- Purpose: catch the metal vapour of a 25 kA arc before it coats the ceramic wall of a vacuum interrupter. It floats between the terminals' voltages.
- Datum: the middle of the open contact gap, which runs from -6 to +6 mm.
- Live parts inside: contacts 65 mm across, and cups 58 mm across that pass through both ends of the shield. Keep 9 mm from all of them.
- Live tubular shields, 88 mm across, begin at -55 and +55 mm. Keep 12 mm from them.
- Support: a thin flange with an 86.4 mm bore, its upper face at -6.25 mm. Above that face, the flange's skirt is 90.2 mm inside. The shield is lowered in from above and brazed.
- The wall facing the gap takes the most heat.
- High vacuum; edges must not start discharges.
- 20,000 a year.

Vapour flies outward from a 12 mm gap, so a tube 82 long covers it with 35 to spare at each end and still stops 14 short of the end shields.

The body is 87 outside with a 1.5 wall, which gives 84 inside and 9.5 to the contacts. Both ends curl inward on a 9 mm inside radius to a 77 mouth, again 9.5 from the 58 cups. The curls turn a rounded shoulder towards the end shields. Each lip has three corners, all rounded by 0.5. Rounding only the one between mouth and end face would leave two sharp that could start discharges: the one inside the mouth, which faces the live cups, and the one where the end face meets the curl, 79.6 across.

A mouth narrower than the body would lock on a solid tool, so I spin the shield in 304L on a split mandrel, then turn the seat and lips and electropolish it.

From -6.25 down, the outside is turned to 86.2. This slides through the flange's bore and leaves a shoulder that rests on it. The wall is 1.1 there, but the seat starts just below the gap, so the full 1.5 faces the arc.

CAD program (build123d, mm):

```python
"""Arc shield. Catches the arc's vapour, and floats between the terminals' voltages."""

from build123d import *

ARC_D, ARC_L, ARC_STRAIGHT, ARC_MOUTH, ARC_T, ARC_R = 87, 82, 66, 77, 1.5, 9
ARC_SEAT_D = 86.2  # turned true for the flange's bore
FLANGE_T = 0.5
FLANGE_H = 7
EDGE = 0.5
SHOULDER_AT = 1.5 * FLANGE_T - FLANGE_H  # from the middle of the open gap: the arc shield and its braze ring rest on the skirt's foot


def drawn_wall(corners, thickness, inside_radius):
    """Half section of a spun piece, from the corners (r, z) of its middle line."""
    with BuildSketch(Plane.XZ) as section:
        with BuildLine():
            FilletPolyline(*corners, radius=inside_radius + thickness / 2)
        trace(line_width=thickness)
    return section.sketch


r, z = (ARC_D - ARC_T) / 2, (ARC_STRAIGHT + ARC_T) / 2 + ARC_R
with BuildPart() as shield:
    revolve(drawn_wall([(0, -z), (r, -z), (r, z), (0, z)], ARC_T, ARC_R), Axis.Z)
    Cylinder(ARC_D, ARC_L, mode=Mode.INTERSECT)
    Hole(ARC_MOUTH / 2)
    lips = shield.edges().filter_by(GeomType.CIRCLE).filter_by(lambda e: abs(e.center().Z) > ARC_L / 2 - ARC_T)
    fillet(lips, EDGE)  # all three corners of each lip
    with BuildSketch(Plane.XY.offset(SHOULDER_AT)):
        Circle(ARC_D)
        Circle(ARC_SEAT_D / 2, mode=Mode.SUBTRACT)
    extrude(amount=-ARC_L, mode=Mode.SUBTRACT)

result = shield.part
```
